Please design the front fairing of a small flooded thruster. It smooths the water's way onto a fixed 40 mm hub and keeps weed off the shaft end. It turns with nothing.

Datum: the hub's front face, on the thruster's axis.
- The hub is a cup, 34 mm inside.
- Two screw posts for 2.9 mm thread-forming screws stand in it, 13.5 mm left and right of the axis, with their faces 1.5 mm behind the datum.
- A fixed ring round the spinning shaft end, 15.8 mm across, reaches 4 mm forward.
- A 6 mm motor cable comes down from above, 23 mm ahead of the face, bends aft and enters the hub 11.2 mm above the axis.
- Ahead, keep within 50 mm.

The inside may fill with water. The boat does about 2 m/s at most. 100 a year.

Water may come in, so this needs no seal, only a smooth shape and a firm seat. Sintered PA12 makes the hollow cone, its screw posts and the cable slot in one piece without a mould, and does not rust.

The cone starts at the hub's 40 mm and closes to a round tip 28 mm ahead. A spigot 33.6 mm across enters the cup by 1.5 mm and centres it with 0.2 mm of play a side. The cavity is 30.6 mm wide at the base, so it clears the fixed ring.

Two posts meet those in the hub. Their screw heads sit 4 mm ahead of the face, in 6.2 mm pockets sunk from the front. A 10 mm wide slot is open at the top and runs 26 mm forward, because the 6 mm cable comes down 23 mm ahead. The cone can then be slid on or off with the cable in place.

The part in build123d (millimetres):

```python
"""Nose cone. z runs aft from the hub's front face and y is up, so DOWN points ahead."""

import math
from build123d import *

DOWN = (0, 0, -1)
ON_BASE, HANGING = (Align.CENTER, Align.CENTER, Align.MIN), (Align.CENTER, Align.CENTER, Align.MAX)
CLEAR = {3: 3.4, 3.5: 4, 4: 4.5, 5: 5.5, 6: 6.6}  # clearance holes
HUB_R = 20
HUB_WALL = 3
NOSE_LENGTH = 28
NOSE_SCREW_R = 13.5
NOSE_SCREW_Z = -4
LEAD_SLOT = 10


def facing(at, way):
    """A place whose z axis points along way."""
    return Location(Plane(origin=at, z_dir=way))


def ring_of(radius, count, start=0):
    return [(radius * math.cos(a), radius * math.sin(a)) for a in (math.radians(start + 360 * k / count) for k in range(count))]


def cone_section(base_z, tip_z, radius):
    """Half of a full, round-tipped cone."""
    with BuildSketch(Plane.XZ) as sketch:
        with BuildLine():
            Bezier((radius, base_z), (radius, base_z + (tip_z - base_z) * 0.55), (radius * 0.3, tip_z), (0, tip_z))
            Polyline((0, tip_z), (0, base_z), (radius, base_z))
        make_face()
    return sketch.sketch


with BuildPart() as nose:
    inner = HUB_R - HUB_WALL - 0.2
    revolve(cone_section(0, -NOSE_LENGTH, HUB_R), Axis.Z)
    Cylinder(inner, 1.5, align=ON_BASE)  # spigot
    revolve(cone_section(2, HUB_WALL - NOSE_LENGTH, inner - 1.5), Axis.Z, mode=Mode.SUBTRACT)
    with Locations(*[(x, y, 1.5) for x, y in ring_of(NOSE_SCREW_R, 2)]):
        Cylinder(3.2, 1.5 - NOSE_SCREW_Z, align=HANGING)
    with Locations(*[facing((x, y, NOSE_SCREW_Z), DOWN) for x, y in ring_of(NOSE_SCREW_R, 2)]):
        Hole(CLEAR[3] / 2, 6)
        Cylinder(3.1, NOSE_LENGTH, align=ON_BASE, mode=Mode.SUBTRACT)
    with BuildSketch(Plane.XZ):  # way for the motor's lead
        SlotOverall(2 * (NOSE_LENGTH - 2), LEAD_SLOT, rotation=90)
    extrude(amount=-HUB_R - 1, mode=Mode.SUBTRACT)

result = nose.part
```
